Job: join the left end of a cradle's face plate to its pivot, and rub against a fixed upright that clamps it at any tilt.

Datum: tilt axis on the face towards the plate. "Ahead" is towards the chuck; "front" and "rear" are as seen with the chuck upright.

- Face plate's end: 84 mm wide, 13 to 40 mm ahead. M6 threads 17 mm deep, 28 mm ahead, 35 mm to front and rear.
- Two 4 mm dowels stand 5 mm out of it, 28 mm ahead: one 24 mm to the rear, one 16 mm to the front.
- Upright's face: 11.55 mm from the datum face. It passes over most of the cheek, so nothing may stand out but pivot and stud.
- Pivot pin: 7.99 mm, 20 mm long, pressed in, standing 8.5 mm out.
- Clamp stud: 29.5 mm behind the axis, 9.04 mm press seat, head 13 × 3 mm on the inner side, pulled outward with 2.8 kN.
- 2,000 a year.

All the holes must agree with one another, so I mill the cheek from 6061 plate with pivot, stud and dowel holes in one set-up, then anodise it.

It is 11.5 mm thick, which leaves 0.05 mm to the upright for free swinging. The two M6 heads sit in counterbores 6.5 mm deep, half a millimetre under the rubbing face, with 5 mm of metal beneath them.

The rear dowel gets a round 4.03 mm hole. The front one gets a slot 5 mm long, which takes up error in the spacing. As the two are unevenly spaced, the cheek can't go on the wrong end of the plate.

The pin's hole is 7.95 mm and the stud's 9 mm, both press fits. The stud's head lies in a 13.5 mm recess, so its pull bears on metal instead of on the press fit alone. The cheek runs 40 mm behind the axis, to surround the stud with rubbing face.

The part in CadQuery (millimetres):

```python
"""Left cheek. Origin on the pivot, inner face on z = 0."""

import math
import cadquery as cq

CLEAR = {3: 3.4, 6: 6.6, 8: 8.4}
CBORE_D, CBORE_DEEP = 11, 6.5  # for ISO 4762 M6
EDGE = 0.5  # chamfer of edges and mouths
SLOT_R = 29.5
STUD_LEAD = {-1: 0, 1: 45}  # degrees from straight behind the pivot to the stud's hole: left cheek (-1), right cheek (1)
PIN_HOLE = 7.95
PLATE_W = 84
FRONT = 40
CHEEK_T, CHEEK_TAIL, CHEEK_R = 11.5, 40, 20
CHEEK_PITCH = 70
CHEEK_SCREW_Z = 28
DOWEL_L = 12
DOWEL_IN = 7
DOWEL_LOOSE = 4.03
DOWEL_SLOT = 5
DOWEL_SOCKET = DOWEL_L - DOWEL_IN + 1
DOWEL_Y = 24, -16  # uneven, so that each cheek fits its own side only
STUD_HEAD_T = 3
STUD_CBORE = 13.5
STUD_HOLE = 9


def on_slot(angle):
    """A point of the clamp stud's arc, so many degrees from under the pivot."""
    return SLOT_R * math.sin(math.radians(angle)), -SLOT_R * math.cos(math.radians(angle))


def stud_hole(side):
    return on_slot(-side * STUD_LEAD[side])


def dowel_holes(side):
    """The round hole and the slot in that side's cheek."""
    return [(side * y, CHEEK_SCREW_Z) for y in DOWEL_Y]


def slab(thickness):
    """A plate with both rims chamfered."""
    return (
        cq.Workplane("XY")
        .moveTo(0, (FRONT - CHEEK_TAIL) / 2)
        .rect(PLATE_W, FRONT + CHEEK_TAIL)
        .extrude(thickness)
        .edges("|Z and <Y")
        .fillet(CHEEK_R)
        .edges("|Z and >Y")
        .chamfer(2 * EDGE)
        .faces("|Z")
        .edges()
        .chamfer(EDGE)
    )


side = -1

hole, slot = dowel_holes(side)
cheek = (
    slab(CHEEK_T)
    .copyWorkplane(cq.Workplane("XY", origin=(0, 0, CHEEK_T)))
    .pushPoints([(0, 0)])
    .cskHole(PIN_HOLE, PIN_HOLE + 2 * EDGE, 90)
    .pushPoints([(x, CHEEK_SCREW_Z) for x in (-CHEEK_PITCH / 2, CHEEK_PITCH / 2)])
    .cboreHole(CLEAR[6], CBORE_D, CBORE_DEEP)
)
cheek = (
    cheek.copyWorkplane(cq.Workplane("XY"))
    .pushPoints([stud_hole(side)])
    .circle(STUD_HOLE / 2)
    .cutThruAll()
    .pushPoints([stud_hole(side)])
    .circle(STUD_CBORE / 2)
    .cutBlind(STUD_HEAD_T)
    .pushPoints([hole])
    .circle(DOWEL_LOOSE / 2)
    .pushPoints([slot])
    .slot2D(DOWEL_SLOT, DOWEL_LOOSE)
    .cutBlind(DOWEL_SOCKET)
)

result = cheek
```
